This tube carries the measuring end of a dial indicator and is also its mounting stem, so it must suit stands for 0.375 in. It fixes into an 8 mm bore, 8 mm long, that runs inward from a flat on the aluminium case. A 4.46 mm spindle slides through it without touching. Its outer end holds a bush with a body 6.02 mm across and 4 mm long, whose 0.8 mm flange must end 16.95 mm from the flat. A sleeve with a 9.55 mm socket is clamped on it by a set screw 8.75 mm from the flat, and a hand can push that sleeve sideways with 50 N, 48.75 mm from the flat. 1,500 a year.

The side load decides the inner end. At the flat it makes 50 × 48.75 = 2,440 N mm. A spigot 8.02 mm outside and 4.8 mm inside has a section modulus of 44 mm³, so it sees 55 MPa, well within 303 stainless.

The spigot is 0.02 mm tight in its bore and uses all 8 mm of it. A shoulder 0.75 mm wide lands on the flat and fixes the length. From there the stem runs 16.15 mm at 9.52 mm diameter, ground outside for stand and sleeve.

The 4.8 mm bore leaves 0.17 mm all round the spindle. The outer end is counterbored 6 mm across and 4.3 mm deep, 0.3 mm deeper than the bush's body, so the bush stops on its flange and not on the floor. Chamfers of 0.3 mm at both ends lead the press fit and the sleeve.

The part in CadQuery (millimetres):

```python
"""Lower stem."""

import cadquery as cq

INCH = 25.4
PRESS = 0.02
PROUD = 0.4  # the tip at rest, beyond the sleeve
OVERTRAVEL = 0.4
STROKE = PROUD + INCH + OVERTRAVEL
SEAT_X, PAD_X = 26.75, 22.25  # flats for the stems, outside and inside
BOSS_X = 18.75
LOWER_SEAT_D, UPPER_SEAT_D = 8, 7
NOSE_X = -75.5
STEM_D = 9.52  # 0.375 in mounting stem, ASME B89.1.10
TOP_STEM_D, TOP_STEM_X, STEM_BORE = 8, 31.8, 4.8
BUSH_D = 6
BUSH_SEAT_L = 4.3
BUSH_FLANGE_T = 0.8
TIP_L = 6
SPINDLE_X0 = NOSE_X - PROUD + TIP_L
STEM_X = SPINDLE_X0 + STROKE + BUSH_FLANGE_T  # the lower bush stops the tip


def turned(*points):
    """A body of revolution about z, from (radius, z) corners."""
    return cq.Workplane("XZ").polyline(points).close().revolve(360, (0, 0), (0, 1))


def shaft(*steps, lead=0.1, taper=0):
    """Corners of a stepped shaft from (diameter, z from, z to), with both ends chamfered. The last step may taper."""
    points = [(d / 2, z) for d, z0, z1 in steps for z in (z0, z1)]
    (r0, z0), (r1, z1) = points[0], points[-1]
    r1 -= taper * (z1 - lead - points[-2][1]) / 2
    return list(dict.fromkeys([(0, z0), (r0 - lead, z0), (r0, z0 + lead), *points[1:-1], (r1, z1 - lead), (r1 - lead, z1), (0, z1)]))


def stem_outline(seat, foot, d, length):
    """The shoulder is at z = 0, and the spigot under it."""
    return shaft((seat + PRESS, foot, 0), (d, 0, length), lead=0.3)


STEMS = {"lower": (LOWER_SEAT_D, BOSS_X - SEAT_X, STEM_D, -STEM_X - SEAT_X), "upper": (UPPER_SEAT_D, PAD_X - SEAT_X, TOP_STEM_D, TOP_STEM_X - SEAT_X)}
which = "lower"

seat, foot, d, length = STEMS[which]
stem = (
    turned(*stem_outline(seat, foot, d, length))
    .faces(">Z")
    .workplane(origin=(0, 0, length))
    .cboreHole(STEM_BORE, BUSH_D, BUSH_SEAT_L)
)

result = stem
```
